This panel closes the left side of a robot's pedestal, which holds a 230 V supply, and carries the fan that blows the warm air out. Sizes are from the middle of the side at bench height, x across and z up.
- The frame behind it is 430 mm wide and its top is at z = 120. The neighbouring panels start at its corners.
- Corner posts have M4 threads at x = ±204, z = 13 and 107.
- The fan sits against the inside, centred at x = 150, z = 81: a 60 mm frame with a 57 mm bore and M4 screws on a 50 mm square. They also hold a wire guard outside.
- The pedestal stands on rubber feet that give 0.5 mm when it is bolted down. The panel mustn't take its weight.
- It must not feed a fire.
- Two a year.

The panel encloses mains, so it is flame-retardant ABS, 5 mm thick. It is flat with round holes only, which a CNC router cuts in one go without special tooling. It mustn't go on a laser: ABS melts and chars there, and gives off toxic fumes, among them hydrogen cyanide.

It is 430 mm wide, so it ends at the frame's corners where the next panels begin. It runs from z = 1 to z = 120. The feet give 0.5 mm, so half a millimetre stays free under the lower edge and the panel takes no weight.

The fan's opening is 56 mm, just inside its 57 mm bore, so the frame is backed all round. The fan screws lie 35.4 mm from the opening's centre. With 4.5 mm holes, 35.4 − 28 − 2.25 leaves 5.1 mm of web, about one thickness. The four post holes are also 4.5 mm, which gives M4 screws 0.25 mm of play all round for lining up with the posts.

The model, in CadQuery:

```python
"""Left panel, drawn lying flat and seen from outside: its y is the height z above the bench, and its inner face lies at z = 0. FAN_Y counts against its x."""

import cadquery as cq

PANEL = 5  # white sheet; the panels meet at their inner corners
FRAME = 430
DECK_Z = 120  # the arm's foot stands here
SIDE_SCREW_AT, SIDE_SCREW_Z = 204, (13, 107)
SIDE_BOTTOM = 1
FAN_Y, FAN_Z, FAN_OPENING = -150, 81, 56
FAN_HOLES = 50
CLEAR = {3: 3.4, 4: 4.5, 6: 6.6}

SIDE_SCREWS = [(s * SIDE_SCREW_AT, z) for s in (-1, 1) for z in SIDE_SCREW_Z]


def make_side_panel():
    return (
        cq.Workplane("XY", origin=(0, (SIDE_BOTTOM + DECK_Z) / 2, 0))
        .box(FRAME, DECK_Z - SIDE_BOTTOM, PANEL, centered=(True, True, False))
        .faces(">Z")
        .workplane(origin=(0, 0, PANEL))
        .pushPoints(SIDE_SCREWS)
        .hole(CLEAR[4])
    )


result = (
    make_side_panel()
    .faces(">Z")
    .workplane(origin=(-FAN_Y, FAN_Z, PANEL))
    .hole(FAN_OPENING)
    .rarray(FAN_HOLES, FAN_HOLES, 2, 2)
    .hole(CLEAR[4])
)
```
